Under a camera drone, a pan motor turns an arm, from whose far end a post hangs down to the rest of the gimbal. Design the arm. Datum: pan axis and the motor's lower face, y toward the post.

- Motor: four M3 threads on a 25 mm circle, on the x and y axes.
- A slip ring's 5 mm rotor comes down the axis to 8.5 mm below the datum face and is held by the arm. Its leads leave downward from that end.
- Post: its face stands upright at y = 109. Two M4 screws pass through it at x = ±9, 4 mm below the datum face.
- Load: 72 N in a 3 g landing. The hanging parts are balanced, so it acts on the pan axis although the post carries it.
- Within 34 mm of the axis the rolling camera cradle comes up to 6 mm below the datum face, and right under the rotor to 9 mm.
- Two thin looms run along the arm and need tying.
- 150 a year.

Because the load acts on the pan axis but enters at the post, bending is greatest at the post and fades toward the motor: 72 N × 109 mm = 7.8 N m at the end, but 2.4 N m at y = 34. The arm can be thin just where the cradle needs room.

So the bar is 8 mm thick, and 4 mm within 34 mm of the axis. There 30 x 4 mm sees about 31 MPa. The motor screws are countersunk from below, so no head stands out.

A slip ring's rotor that comes down 8.5 mm does, by 4.5 mm. The cradle passes less than 1 mm under it, so the leads have no room to turn and would be rubbed. The slip ring's designer is therefore asked for a rotor 4 mm shorter, and the arm relies on it. Raising the slip ring won't do, as only 3 mm is free above its flange. The shorter rotor ends 4.5 mm below the datum face, still fills its hole, and leaves the leads about 4.5 mm to turn toward the post, close under the arm.

Two 16 mm wide slots lighten the bar and give the ties something to go round. Beside the outer slot 14 x 8 mm remains, at about 42 MPa.

The post's moment pries on two screws with only 4 mm of lever: 7.8 / 0.004 is about 2 kN, 1 kN each. Hence threads 11.5 mm deep in the end face.

The arm is profiled from 6061-T6 plate, underside up. A 5.1 mm hole takes the rotor.

The model, in OpenSCAD:

```openscad
// Pan arm. z runs up from its underside; the motor's lower face, the datum, is at z = 8.

$fn = 96;
eps = 0.01;

PITCH = 0.7;       // M4
CLEAR = 3.2;       // M3
SUNK_HEAD = 6.72;  // M3, ISO 10642
PLAY = 0.1;        // on the diameter of the rotor's hole
MOTOR_PCD = 25;
MOTOR_HOLES = [[MOTOR_PCD / 2, 0], [0, MOTOR_PCD / 2], [-MOTOR_PCD / 2, 0], [0, -MOTOR_PCD / 2]];
CLAMP_W = 16;
GIMBAL_H = 25;
PAN_ARM_T = 8;
PAN_ARM_W = 30;
PAN_ARM_BRIDGE = 66;
PAD_R = 19;
POST_SCREW_X = 9;
PAN_PAD_T = 4;
PAN_PAD_END = 34;  // the cradle rolls through under it
SLIP_ROTOR_D = 5;
YOKE_Y = 76;
ROLL_FACE = YOKE_Y + CLAMP_W / 2;
ROLL_BACK = ROLL_FACE + GIMBAL_H;

// A blind hole up from z = 0.
module drilled(d, depth) {
    translate([0, 0, -eps])
        cylinder(d = d, h = depth + eps);
}

// A blind thread, with its tap drill two pitches deeper.
module tapped(d, depth) {
    drilled(d, depth);
    drilled(d - PITCH, depth + 2 * PITCH);
}

// A countersunk hole up through the pad, with its head at z = 0.
module sunk() {
    drilled(CLEAR, PAN_PAD_T + eps);
    translate([0, 0, -eps])
        cylinder(r1 = SUNK_HEAD / 2 + eps, r2 = 0, h = SUNK_HEAD / 2 + eps);
}

// A slot along y.
module slot(length, width) {
    hull()
        for (y = [-1, 1] * (length - width) / 2)
            translate([0, y])
                circle(d = width);
}

// A motor pad at the origin and a bar from it along y.
module padded_bar(length, width) {
    offset(r = -6)
        offset(delta = 6) {
            circle(PAD_R);
            translate([-width / 2, 0])
                square([width, length]);
        }
}

difference() {
    linear_extrude(PAN_ARM_T)
        difference() {
            padded_bar(ROLL_BACK, PAN_ARM_W);
            circle(d = SLIP_ROTOR_D + PLAY);  // takes the slip ring's rotor
            for (y = [-31 / 2, 31 / 2])
                translate([0, PAN_ARM_BRIDGE + y])
                    slot(25, 16);
        }
    translate([-PAN_PAD_END, -PAN_PAD_END, -eps])
        cube([2 * PAN_PAD_END, 2 * PAN_PAD_END, PAN_ARM_T - PAN_PAD_T + eps]);
    for (p = MOTOR_HOLES)
        translate([p[0], p[1], PAN_ARM_T - PAN_PAD_T])
            sunk();
    for (x = [POST_SCREW_X, -POST_SCREW_X])
        translate([x, ROLL_BACK, PAN_ARM_T / 2])
            rotate([90, 0, 0])
                tapped(4, 11.5);
}
```
